Filtered air, 1,400 l/min, enters this valve body from the side, passes a seat and drops into a screw compressor.

Datum: valve axis at the mounting face; y back, z up.

- Compressor: flat face, M8 threads on a 70 mm square, O-ring 62 x 3.
- Poppet: 44 mm across its flat seal. It shuts upward at z = 24 and opens 12 mm down.
- Stem: 10 mm, in a bush 12 mm outside and 12 mm long, topped at z = 80.
- Piston: 40 mm, its underside moving from z = 120 to 108. Control air above it pushes down. Its 223 N spring, 36 mm across, stands at z = 80.
- Cap: at z = 141, 62 mm square, M6 on a 48 mm square.
- Rubber elbow: 50 mm bore, from y = 40, centred at z = 49.
- Blow-down line: G1/8 at y = -40, z = 49, into the incoming air.

After a stop, up to 14 bar stands under the shut poppet. 400 a year.

Air way, seat and cylinder share one axis, so one casting holds them all. It is A356, sand-cast round two cores: one for the air way, one for the cylinder.

- **Alignment.** Cylinder and stem guide are bored in one set-up off the finished foot. Otherwise piston and stem would bind.
- **Chamber 56 mm.** Round the 44 mm poppet it leaves 942 mm², so the air moves at 0.0233 / 0.000942 = 25 m/s.
- **Throat 38 mm.** It leaves the seal a seat 3 mm wide.
- **Wall 6 mm round the chamber.** At 14 bar it bears 1.4 x 28 / 6 = 6.5 MPa.
- **Foot 90 mm square, 12 mm thick under its screws.** The pressure inside the O-ring's groove lifts with 1.4 x 3,739 = 5.2 kN, shared by four M8.
- **Spigot 50 mm outside, ending at y = 62.** The elbow reaches 22 mm over it.
- **Breather 3 mm, at z = 96.** Air under the piston can leave, and the piston's seal never reaches the hole.

The part in CadQuery (millimetres):

```python
"""Intake body."""

from math import radians, tan
import cadquery as cq

Y, Z, ORIGIN = cq.Vector(0, 1, 0), cq.Vector(0, 0, 1), cq.Vector(0, 0, 0)
SIDES = (1, -1)
G18 = (9.73, 0.907)
M6 = (6, 1)
CLEAR = {8: 9}
CORE = {M6: 5, G18: 8.8}  # tapping drills
PORT_L = {G18: 9}  # ISO 1179
LEAD_IN = 0.8  # chamfer at the cylinder's mouth
DRAFT, STOCK, CAST_R = tan(radians(1.2)), 3, 3  # sand castings: slope from the parting, machining allowance, fillets
POSTS = [(s, e) for e in SIDES for s in SIDES]  # right or left, front or rear
INLET_PAD_W = 90
INLET_SCREWS = [(35 * s, 35 * e) for s, e in POSTS]
INTAKE_FLANGE_T = 12
INTAKE_SEAT = 24
INTAKE_PORT_Z = 49
INTAKE_FLOOR = 80
INTAKE_H = 141
INTAKE_D, INTAKE_ROOM, INTAKE_THROAT, INTAKE_BORE, SPIGOT_D, SPIGOT_BORE, SPIGOT_L = 68, 56, 38, 40, 50, 36, 62
INTAKE_VENT, INTAKE_GROOVE = cq.Vector(0, -40, INTAKE_PORT_Z), (61, 69, 2.3)  # O-ring 62 x 3
GUIDE_D = 12
GUIDE_L = 12
CAP_W = 62
CAP_R = 7
CAP_SCREWS = [(24 * s, 24 * e) for s, e in POSTS]


def turned(profile, at=ORIGIN, way=Z):
    """A profile of (radius, height), revolved about an axis."""
    part = cq.Workplane("XZ").polyline(profile).close().revolve(360, (0, 0, 0), (0, 1, 0))
    place = cq.Plane(origin=at, xDir=(1, 0, 0), normal=way).location
    return cq.Workplane(obj=part.val().moved(place))


def stepped(start, *steps, bore=0):
    """The profile of a stepped round: each step is (diameter, height at which it ends)."""
    profile = [(bore / 2, start)]
    for d, end in steps:
        profile += [(d / 2, start), (d / 2, end)]
        start = end
    return profile + [(bore / 2, start)]


def drilled(part, places, way, *steps):
    """Cuts pointed holes; each step is (diameter, depth from the mouth)."""
    profile = stepped(0, *steps)
    r, depth = profile[-2]
    profile[-1] = (0, depth + 0.6 * r)
    for place in places:
        part = part.cut(turned(profile, cq.Vector(place), way))
    return part


def drafted(low, high, half):
    """An outline whose low and high sides have draft both ways from the parting, x = 0."""
    slope = DRAFT * half
    return [
        (-half, low + slope), (0, low), (half, low + slope),
        (half, high - slope), (0, high), (-half, high - slope),
    ]


def cast_bar(half, low, high, r):
    """A square pad with draft from the parting, x = 0; r rounds its upright corners."""
    side = cq.Workplane("XZ").polyline(drafted(low, high, half)).close().extrude(2 * half, both=True)
    return (
        cq.Workplane("XY")
        .polyline(drafted(-half - 0.5, half + 0.5, half)).close()
        .extrude(high + 10, both=True)
        .edges("|Z and (<X or >X)").fillet(r)
        .intersect(side)
    )


def cast_boss(d, at, way, length):
    """A round boss with draft and stock on its face, from that face back into the casting."""
    return turned([(0, -STOCK), (d / 2, -STOCK), (d / 2 + 2 * DRAFT * length, length), (0, length)], at, way)


def intake_casting():
    """The outside as cast; the mould parts through the spigot, at x = 0."""
    foot, head, barrel = INLET_PAD_W / 2, CAP_W / 2, INTAKE_BORE / 2 + 8
    casting = (
        turned([
            (0, 5), (INTAKE_D / 2, 5), (INTAKE_D / 2, INTAKE_FLOOR),
            (barrel, INTAKE_FLOOR + 8), (barrel, INTAKE_H - 5), (0, INTAKE_H - 5),
        ])
        .union(cast_bar(foot, -STOCK - 1, INTAKE_FLANGE_T + 2, 10))
        .union(cast_bar(head, INTAKE_H - 16, INTAKE_H + STOCK + 1, CAP_R))
    )
    casting = casting.edges("%ELLIPSE").filter(lambda e: e.Length() > barrel).fillet(2.5)

    spigot = turned([
        (0, 0), (SPIGOT_D / 2, 0), (SPIGOT_D / 2, SPIGOT_L - 3),
        (SPIGOT_D / 2 - 1.5, SPIGOT_L - 0.5), (SPIGOT_BORE / 2, SPIGOT_L), (0, SPIGOT_L),
    ], Z * INTAKE_PORT_Z, Y)
    spigot_seam = cq.selectors.BoxSelector(
        (-27, 21, INTAKE_PORT_Z - 27), (27, 36, INTAKE_PORT_Z + 27), boundingbox=True)
    casting = casting.union(spigot).edges(spigot_seam).fillet(CAST_R)

    boss_seam = cq.selectors.BoxSelector(
        (-13, -36, INTAKE_PORT_Z - 13), (13, -30, INTAKE_PORT_Z + 13), boundingbox=True)
    return casting.union(cast_boss(20, INTAKE_VENT, Y, 16)).edges(boss_seam).fillet(CAST_R)


def intake_rooms():
    """What the two cores leave open: the way of the air, and the cylinder."""
    roof = INTAKE_FLOOR - GUIDE_L
    air_way = (
        turned(stepped(-2 * STOCK, (INTAKE_ROOM - 4, INTAKE_SEAT - 2), (INTAKE_THROAT - 4, INTAKE_SEAT + 6), (INTAKE_ROOM - 2, roof)))
        .edges("%CIRCLE")
        .filter(lambda e: e.radius() > INTAKE_THROAT / 2 and e.Center().z > 0)
        .fillet(CAST_R)
        .union(turned(stepped(0, (SPIGOT_BORE, SPIGOT_L)), Z * INTAKE_PORT_Z, Y))
    )
    cylinder = (
        turned(stepped(INTAKE_FLOOR + 2, (INTAKE_BORE - 5, INTAKE_H + 2 * STOCK)))
        .faces("<Z").edges().fillet(CAST_R)
    )
    return air_way, cylinder


air_way, cylinder = intake_rooms()
groove_inside, groove_outside, groove_depth = INTAKE_GROOVE

body = (
    intake_casting()
    .cut(air_way)
    .cut(cylinder)
    # machined faces
    .intersect(cq.Workplane("XY").box(200, 200, INTAKE_H, centered=(True, True, False)))
    .cut(turned(stepped(0, (25, STOCK)), INTAKE_VENT, -Y))
    # valve seat and cylinder bore
    .cut(turned(stepped(0, (INTAKE_ROOM, INTAKE_SEAT), (INTAKE_THROAT, INTAKE_SEAT + 8))))
    .cut(turned(stepped(INTAKE_FLOOR, (INTAKE_BORE, INTAKE_FLOOR + INTAKE_H))))
    .faces(">Z").edges(cq.selectors.RadiusNthSelector(-1)).chamfer(LEAD_IN)
    .cut(turned(stepped(0, (groove_outside, groove_depth), bore=groove_inside)))
)

# flange screws
body = drilled(body, [(x, y, INTAKE_FLANGE_T + 3) for x, y in INLET_SCREWS], -Z, (15, 3), (CLEAR[8], INTAKE_FLANGE_T + 3))
# cap screws
body = drilled(body, [(x, y, INTAKE_H) for x, y in CAP_SCREWS], -Z, (M6[0], 15), (CORE[M6], 20))
# stem guide
body = drilled(body, [(0, 0, INTAKE_FLOOR)], -Z, (GUIDE_D, GUIDE_L + 1))
# blow-down port
body = drilled(body, [INTAKE_VENT], Y, (G18[0], PORT_L[G18]), (CORE[G18], 16))
# breather
body = drilled(body, [(0, -INTAKE_BORE / 2 - 8, INTAKE_FLOOR + 16)], Y, (3, 10))

result = body
```
